A 30 kg cylinder block lies on plastic heads above a fixture's deck while its surfaces are measured. What's missing is the support that lifts each head to its height.

Datum is the deck's top.
- An M6 screw comes up through the deck, on the support's axis, and reaches 13 mm into it. The deck's nearest edge is 17.5 mm from that axis.
- The head is a round piece, 30 across, whose flat underside is at 63 mm. It has an M6 hole 20 deep from below, threaded for 16. The block lies on it at 96 mm.

Six supports share the block, but one may take all 300 N as it is set down. The probe pushes the block sideways with up to 3 N, and the block should then move much less than 1 micrometre. Heads wear and are replaced by hand. Each fixture has eight supports, two of them spare places, so plan for 1,200 a year.

Sideways force at the top bends the support like a mast. With 0.5 N on each of six, a round aluminium support of 22 mm gives 0.5 x (96³ - 33³) / (3 x 69,000 x 11,500) = 0.00018 mm at the block, or 0.2 micrometres. At 16 mm it would be over 0.6. The 22 mm also stay inside the deck's edge and give the head a broad shoulder.

The weight hardly matters: 300 N on some 350 mm² is under 1 N/mm². Aluminium therefore does, and the fixture stays light.

The support is turned from bar with its upper thread in one piece, so a worn head unscrews and leaves nothing loose. This M6 pin is 15 high in a hole of 20, so the head meets the shoulder first. At its root a neck of 4.6, 2 long, ends the thread. Without it the last turns would hold the head off the shoulder, and the height of 63 would be lost. The lower end is faced and tapped M6, 18 deep.

CAD program (FreeCAD, mm):

```python
"""Support. The deck's top, from which the brief measures, is at z = 100 here."""

import FreeCAD as App
import Part
from FreeCAD import Vector

DECK_Z = (86, 100)
SUPPORT_TOP = 163
SUPPORT_PIN = (6, 15)
SUPPORT_NECK = (4.6, 2)


def rod(d, span):
    """A cylinder along the z axis."""
    return Part.makeCylinder(d / 2, span[1] - span[0], Vector(0, 0, span[0]))


piece = rod(22, (DECK_Z[1], SUPPORT_TOP))
pin, neck, top = SUPPORT_PIN[0] / 2, SUPPORT_TOP + SUPPORT_NECK[1], SUPPORT_TOP + SUPPORT_PIN[1]
piece = piece.fuse([
    rod(SUPPORT_NECK[0], (SUPPORT_TOP, neck)),
    rod(SUPPORT_PIN[0], (neck, top - 0.8)),  # M6
    Part.makeCone(pin, pin - 0.8, 0.8, Vector(0, 0, top - 0.8)),
])
piece = piece.cut(rod(6, (DECK_Z[1], DECK_Z[1] + 18)))  # M6

result = piece.removeSplitter()
Part.show(result)
```
